This plate closes a stack of pump stages and holds it against a cover by three screws. The datum is the plane of the stack's end rim.
- Rim: a flat ring, 104 mm inside and 108 mm outside.
- Screws: three M5, equally spaced at 59.15 mm radius, 3 kN each.
- Stops: round each screw an 8 mm sleeve ends 0.15 mm beyond the datum. The plate must spring that far and then rest on the sleeves.
- A 42 mm tube passes through the middle.
- The stack can push back with up to 0.5 kN.
- Casing: stay within 71 mm radius.
- Clean water to 60 °C, both sides. 20,000 a year.

The screws sit just outside the rim, so the plate needs to reach past it in three places only. It is a 114 mm ring with three ears of 8 mm radius, blanked flat from 3 mm 304 in one stroke, with 5.5 mm screw holes.

The pull acts about 6 mm outside the middle of the rim. That offset lets the screws spring the ears down the 0.15 mm until they meet the sleeves, after which more torque no longer loads the stack. The force that the sprung plate keeps on the rim still has to be measured against the 0.5 kN.

The 80 mm hole clears the tube widely and leaves a band 17 mm wide, which covers the whole rim. Fillets of 5 mm run the ears into the ring, where they bend. The ears end at 67 mm radius, clear of the casing.

The part in CadQuery (millimetres):

```python
"""Fixing plate."""

import math

import cadquery as cq

CUP_R = 54
TIES = 3
TIE_ANGLE = 30
BLOCK_D = 10
FIXING_T = 3
FIXING_D = 114
FIXING_HOLE = 80
EAR_R = 8
TIE_R = CUP_R + BLOCK_D / 2 + 0.15

ears = (
    cq.Workplane("XY")
    .polarArray(TIE_R, TIE_ANGLE, 360, TIES)
    .circle(EAR_R)
    .extrude(FIXING_T)
)
plate = cq.Workplane("XY").circle(FIXING_D / 2).extrude(FIXING_T).union(ears)

# Round the corners where the ears meet the disc
plate = (
    plate.edges("|Z")
    .filter(
        lambda e: abs(math.hypot(e.Center().x, e.Center().y) - FIXING_D / 2) < 0.01
        and abs(e.Center().y) > 1
    )
    .fillet(5)
)

plate = plate.cut(cq.Workplane("XY").circle(FIXING_HOLE / 2).extrude(FIXING_T))
plate = plate.cut(
    cq.Workplane("XY")
    .polarArray(TIE_R, TIE_ANGLE, 360, TIES)
    .circle(5.5 / 2)
    .extrude(FIXING_T)
)

result = plate
```
